Job: spread vacuum under the perforated top plate of a fast positioning table, and hold that plate level when it is exchanged.

Datum: centre of the perforation, x across, y to the back.

- Top plate: flat underneath, with 13 x 12 small holes at 25 mm pitch. Its M4 screws stand at x = ±180 and ±60, y = ±155.
- Below: three levelling shims, 19 mm across, at (-125, -50), (-125, 100) and (125, 25). M6 screws pass through them into the carriage and are tightened from above.
- Supply: a G1/4 fitting with 9 mm of thread, entering from the back at x = 0; tube bore 5.5 mm.
- Vacuum 0.3 bar below atmosphere, with air flowing whenever holes are uncovered.
- Carries 5 kg and accelerates at up to 43 m/s², so mass counts.
- Soot is drawn in and must be cleaned out.
- 100 a year.

Every hole of the grid needs air, and the top plate needs firm support between holes. I mill it from 6061 plate, 380 x 330 x 25 mm. Twelve channels, 10 mm wide, run under the rows and leave 15 mm ribs between them. One cross channel joins them at x = 0, where the port enters.

The channels are 21 mm deep. That gives 210 mm² of section against the tube's 24 mm², takes out about 2.2 kg, and leaves a 4 mm floor. They are open at the top, so soot is wiped out once the plate is off.

The three M6 holes fall midway between rows. Their 11 mm counterbores leave 2 mm of rib on each side. They lie inside the vacuum area, so the screw heads are bedded in sealant.

A groove 2.5 x 1.55 mm for a 2 mm O-ring runs round the channels, inside the eight M4 threads, so those cannot leak. The 25 mm thickness gives the G1/4 thread sound walls.

The part in FreeCAD (millimetres):

```python
"""Plenum."""

import FreeCAD as App
import Part
from FreeCAD import Vector

Y, Z = Vector(0, 1, 0), Vector(0, 0, 1)
SIDES = (-1, 1)
PITCH = {3: 0.5, 4: 0.7, 5: 0.8, 6: 1, 8: 1.25, 12: 1.75, 16: 2}
CLEAR = {3: 3.4, 4: 4.5, 5: 5.5, 6: 6.6, 8: 9, 12: 13.5}
COUNTERBORE = {3: 6.5, 4: 8.5, 5: 10, 6: 11, 12: 20}
PLENUM, TABLE_FEET, FOOT_SEAT = (380, 330, 25), [(-125, -50), (-125, 100), (125, 25)], 14
SUCTION_PITCH = 25
SUCTION_COUNT = (13, 12)
CHANNEL_W = 10
CHANNEL_DEEP = 21
PORT_D = 13.16
PLATEN_BOLTS = (360, 310)
SEAL_LINE = (320, 294, 6)
SEAL_GROOVE = (2.5, 1.55)


def grid(dx, dy, z=0):
    """The four corners of a bolt pattern."""
    return [(a * dx / 2, b * dy / 2, z) for a in SIDES for b in SIDES]


def slab(length, width, height, z=0, r=0):
    """A centred box that stands on z; r rounds its upright edges."""
    box = Part.makeBox(length, width, height, Vector(-length / 2, -width / 2, z))
    if r:
        upright = [e for e in box.Edges if e.BoundBox.ZLength > height / 2]
        box = box.makeFillet(r, upright)
    return box


def slot(length, width, height, y, z):
    """A slot along x with round ends; length is between the end centres."""
    a, r = length / 2, width / 2
    p1, p2 = Vector(-a, y - r, z), Vector(a, y - r, z)
    p3, p4 = Vector(a, y + r, z), Vector(-a, y + r, z)
    wire = Part.Wire([
        Part.LineSegment(p1, p2).toShape(),
        Part.Arc(p2, Vector(a + r, y, z), p3).toShape(),
        Part.LineSegment(p3, p4).toShape(),
        Part.Arc(p4, Vector(-a - r, y, z), p1).toShape(),
    ])
    return Part.Face(wire).extrude(Vector(0, 0, height))


def drill(part, points, way, d, depth):
    return part.cut([Part.makeCylinder(d / 2, depth, Vector(*p), way) for p in points])


def tap(part, points, way, m, depth=None):
    """Blind threads, drilled three pitches deeper."""
    depth = depth or 2 * m + 2
    part = drill(part, points, way, m, depth)
    return drill(part, points, way, round(m - PITCH[m], 1), depth + 3 * PITCH[m])


def counterbore(part, points, way, m, sink, depth):
    part = drill(part, points, way, COUNTERBORE[m], sink)
    return drill(part, points, way, CLEAR[m], depth)


def channel_rows():
    return [(k - (SUCTION_COUNT[1] - 1) / 2) * SUCTION_PITCH for k in range(SUCTION_COUNT[1])]


def platen_bolts(z):
    return grid(*PLATEN_BOLTS, z) + grid(PLATEN_BOLTS[0] / 3, PLATEN_BOLTS[1], z)


top, rows = PLENUM[2], channel_rows()
part = slab(*PLENUM, r=6)

floor = top - CHANNEL_DEEP
slots = [slot((SUCTION_COUNT[0] - 1) * SUCTION_PITCH, CHANNEL_W, CHANNEL_DEEP, y, floor) for y in rows]
channels = slab(CHANNEL_W, rows[-1] - rows[0], CHANNEL_DEEP, floor).multiFuse(slots).removeSplitter()
part = part.cut(channels)

outer, inner = [
    slab(SEAL_LINE[0] + s * SEAL_GROOVE[0], SEAL_LINE[1] + s * SEAL_GROOVE[0], SEAL_GROOVE[1],
         top - SEAL_GROOVE[1], SEAL_LINE[2] + s * SEAL_GROOVE[0] / 2)
    for s in (1, -1)
]
part = part.cut(outer.cut(inner))

part = counterbore(part, [(x, y, top) for x, y in TABLE_FEET], -Z, 6, top - FOOT_SEAT, top)
part = tap(part, platen_bolts(top), -Z, 4)
part = drill(part, [(0, PLENUM[1] / 2, top / 2)], -Y, PORT_D, 12)
part = drill(part, [(0, PLENUM[1] / 2, top / 2)], -Y, 11.8, PLENUM[1] / 2 - rows[-1])

result = part.removeSplitter()
Part.show(result)
```
